A bell crank turns on the outside of a robot's elbow. It needs an axle that bolts to the arm. Heights count outward from the arm's machined pad.

- Arm: aluminium, with a 20 mm bore that leads into a grease room and must be closed. Six M5 threads, 13 deep, on a 40 mm circle.
- Bearings: two taper rollers, 25 × 47 × 15. Their cones fill 12.5 to 27.5 and 33.5 to 48.5 mm. A 0.3 mm sealing ring is clamped under the first.
- A self-locking KM5 nut, M25×1.5 and 7 mm wide, sets the bearings.
- Load: up to 2 kN across the axis, in a plane 15 mm behind the pad; slow swinging.
- 300 a year.

The load lies behind the pad while the bearings sit in front of it, so the crank tries to tilt on the axle. The inner bearing's middle is 35 mm from the load, so 2 kN gives 70 N m and about 46 MPa in the 25 mm seat. Heat-treated 42CrMo4 bears that easily and gives a hard thread for the nut.

It is turned in one piece with a 52 mm flange, 11 thick. A 30 mm shoulder ends at 12.2 mm, where the sealing ring begins. The seat is ground to 25.01 mm, a light press for the cones, and ends in the M25×1.5 thread. No wheel can grind a sharp corner at the shoulder, and the rounding left there would keep the thin sealing ring from lying flat. So the seat begins with an undercut, 2 mm wide and 0.3 mm deep, whose corner radius of 0.3 mm at most stays below the ring's bore. The axle bends there with 58 N m, or 41 MPa in the 24.4 mm that remain; even three times that at the small radius is little for this steel.

The M5 heads sink 5.5 mm into the flange. Their counterbores just fit between shoulder and rim. Behind the flange, a spigot of 19.98 mm, 14 long, centres the axle, and its O-ring closes the grease room.

CAD program (OpenSCAD, mm):

```openscad
// Stub axle.

$fn = 96;

eps = 0.01;

LEAD = 0.5;
PLAY = 0.02;
CLEAR = 5.5;        // M5
COUNTERBORE = 9.5;  // M5
GROOVE_WIDTH = 2.65;
GROOVE_DEPTH = 1.55;
J3_HEADS_Y = -129;
CAGE_ROOM = 3;  // what a 32005 needs behind its cup
CRANK_SHOULDER_Y = -156.5;
STUB_FLANGE = 52;
STUB_THICK = 11;
STUB_PILOT = 20;
STUB_SCREWS = [40, 6];  // circle and count
LOCK_NUT = [38, 7];
SEALING_RING = 0.3;
CRANK_BEARING_BORE = 25;
CRANK_BEARING_WIDTH = 15;

OUTER_CUP_Y = CRANK_SHOULDER_Y - 2 * CAGE_ROOM;
STUB_SHOULDER = J3_HEADS_Y - CRANK_SHOULDER_Y - CRANK_BEARING_WIDTH - SEALING_RING;
STUB_NUT = J3_HEADS_Y - OUTER_CUP_Y + CRANK_BEARING_WIDTH;
STUB_END = STUB_NUT + LOCK_NUT[1] + 0.5;
STUB_SPIGOT = 14;  // it closes the J3 grease room
STUB_SEAT = CRANK_BEARING_BORE + PLAY / 2;  // k5, for the cones
STUB_UNDERCUT = [2, 0.3];  // width and depth, at the shoulder; its corner radius is 0.3 at most, so that the sealing ring lies flat
SCREW_SUNK = 5.5;

// A groove in the turned profile, upward from start.
module groove(start, width, root) {
    translate([root / 2, start])
        square([GROOVE_DEPTH + 1, width]);
}

module o_ring_groove(middle, diameter) {
    groove(middle - GROOVE_WIDTH / 2, GROOVE_WIDTH, diameter - 2 * GROOVE_DEPTH);
}

module stub_profile() {
    pilot = (STUB_PILOT - PLAY) / 2;
    flange = STUB_FLANGE / 2;
    shoulder = (CRANK_BEARING_BORE + 5) / 2;
    seat = STUB_SEAT / 2;
    thread = CRANK_BEARING_BORE / 2;

    difference() {
        polygon([
            [0, -STUB_SPIGOT],
            [pilot - LEAD, -STUB_SPIGOT],
            [pilot, -STUB_SPIGOT + LEAD],
            [pilot, 0],
            [flange - LEAD, 0],
            [flange, LEAD],
            [flange, STUB_THICK - LEAD],
            [flange - LEAD, STUB_THICK],
            [shoulder, STUB_THICK],
            [shoulder, STUB_SHOULDER - LEAD],
            [shoulder - LEAD, STUB_SHOULDER],
            [seat, STUB_SHOULDER],
            [seat, STUB_NUT],
            [thread, STUB_NUT],
            [thread, STUB_END - LEAD],
            [thread - LEAD, STUB_END],
            [0, STUB_END]
        ]);
        o_ring_groove(-STUB_SPIGOT / 2, STUB_PILOT);
        groove(STUB_SHOULDER, STUB_UNDERCUT[0], STUB_SEAT - 2 * STUB_UNDERCUT[1]);
        groove(STUB_NUT - 2, 2.5, 22.7);  // M25x1.5
    }
}

// Clearance holes through the flange, counterbored for cap screws.
module sunk_screws() {
    for (k = [0 : STUB_SCREWS[1] - 1])
        rotate([0, 0, 360 * k / STUB_SCREWS[1]])
            translate([STUB_SCREWS[0] / 2, 0, 0]) {
                translate([0, 0, -eps])
                    cylinder(d = CLEAR, h = STUB_THICK + 2 * eps);
                translate([0, 0, STUB_THICK - SCREW_SUNK])
                    cylinder(d = COUNTERBORE, h = SCREW_SUNK + eps);
            }
}

difference() {
    rotate_extrude()
        stub_profile();
    sunk_screws();
}
```
